This stem joins a castor to the leg of a heavy welding table and sets the leg's height; 1,200 a year.

Its lower end is welded square to the middle of an 8 mm plate with a 25 mm hole. The castor's flat top lies against the plate's underside, so nothing may stand out there. Its upper end screws into an M30 x 2 thread, 25 mm long, in the leg. A lock nut 15 mm high sits below that thread and must stay at least 10 mm above the plate. The height must adjust over 23 mm with the leg's thread always fully engaged. Above that thread, the leg is free for 100 mm. The user turns the stem by its plate.

The wheel carries 3.54 kN and trails by 46 mm, in any direction. Rolling a loaded table into a 5 mm step is misuse, but the stem must not yield then. Grinding dust is everywhere.

The length adds up from the plate: 10 mm free below the nut, 15 for the nut, 23 of adjustment, 25 in the leg and 2 for the chamfered tip. That makes 75 mm.

The trailing wheel bends the stem equally along its whole length: 3,540 x 46 = 163 Nm. At the thread root that is 163,000 / 2,052 mm³ = 79 MPa. S235 would carry this. Rolled loaded into a 5 mm step, however, the stem may reach an estimated 270 MPa, still to be tested. That is above the yield of S235 and below the 345 MPa of S355 at this thickness, so I use S355.

The thread runs out into a plain 30 mm shank. A relief groove would cut deeper than the thread root and become the weakest section.

Below the shank, a 24 mm spigot centres the stem in the plate. It is 5 mm long in an 8 mm plate, so it ends 3 mm short of the castor's face. The stem is round throughout and is turned from bar. It needs no spanner flats, as the plate turns it.

The model, in build123d:

```python
"""Castor stem. The wheel's trail bends it, so the M30 x 2 runs out into a plain shank, with no groove. It is turned by its plate."""

from build123d import *

M30 = 30
STEM_LENGTH = 75
STEM_CHAMFER = 1.5
STEM_SPIGOT, STEM_SPIGOT_LENGTH = 24, 5
ON_FLOOR = (Align.CENTER, Align.CENTER, Align.MIN)
HANGING = (Align.CENTER, Align.CENTER, Align.MAX)

with BuildPart() as stem:
    Cylinder(M30 / 2, STEM_LENGTH, align=ON_FLOOR)
    chamfer(stem.edges().sort_by(Axis.Z)[-1], STEM_CHAMFER)
    Cylinder(STEM_SPIGOT / 2, STEM_SPIGOT_LENGTH, align=HANGING)

result = stem.part
```
